Three of these spacers hold the two plates of a small quadcopter frame 25 mm apart, face to face, which makes 15,000 a year. Measured from each end face, an M2 screw enters on the axis: 5 mm deep at the lower plate and 4.5 mm at the upper. Soft sleeves with a 3.2 mm bore are pushed along the outside by hand and need 0.2 to 0.4 mm of squeeze to stay where they are set. The three together carry a battery that presses with 4.3 N in flight. They see damp air and frequent removal of the screws.

The plates fix the length at 25 mm, and the sleeves call for a smooth round bar of 3.4 to 3.6 mm. I take 3.5 mm, which gives 0.3 mm of squeeze and leaves 0.75 mm of wall outside an M2 thread.

Aluminium 6061-T6 is light and holds a thread through repeated screwing; anodising protects it from damp. The battery's load is trivial for this section.

Both ends are tapped 6.5 mm deep in holes drilled to 8 mm. The longer screw enters by 5 mm, so it clamps before it runs out of thread, and the tap has room beyond. That leaves 9 mm of solid bar in the middle. Both ends are the same, so a post can't be fitted upside down.

Each post is faced, drilled and tapped on a lathe. Chamfers of 0.2 mm on the outer edges help the sleeves on.

The part in build123d (millimetres):

```python
"""Post."""

from build123d import *

M2 = 2
POST_D, POST_L, POST_CHAMFER = 3.5, 25, 0.2
POST_THREAD, POST_TAP_DRILL, POST_DRILLED, POST_SINK_D = 6.5, 1.6, 8, 2.3

with BuildPart() as post:
    Cylinder(POST_D / 2, POST_L, align=(Align.CENTER, Align.CENTER, Align.MIN))
    chamfer(post.edges().filter_by(GeomType.CIRCLE), POST_CHAMFER)
    for end in (Plane.XY.offset(POST_L), Plane.XY.reverse()):
        with Locations(end):
            CounterSinkHole(M2 / 2, POST_SINK_D / 2, depth=POST_THREAD, counter_sink_angle=90)
            Hole(POST_TAP_DRILL / 2, depth=POST_DRILLED)

result = post.part
```
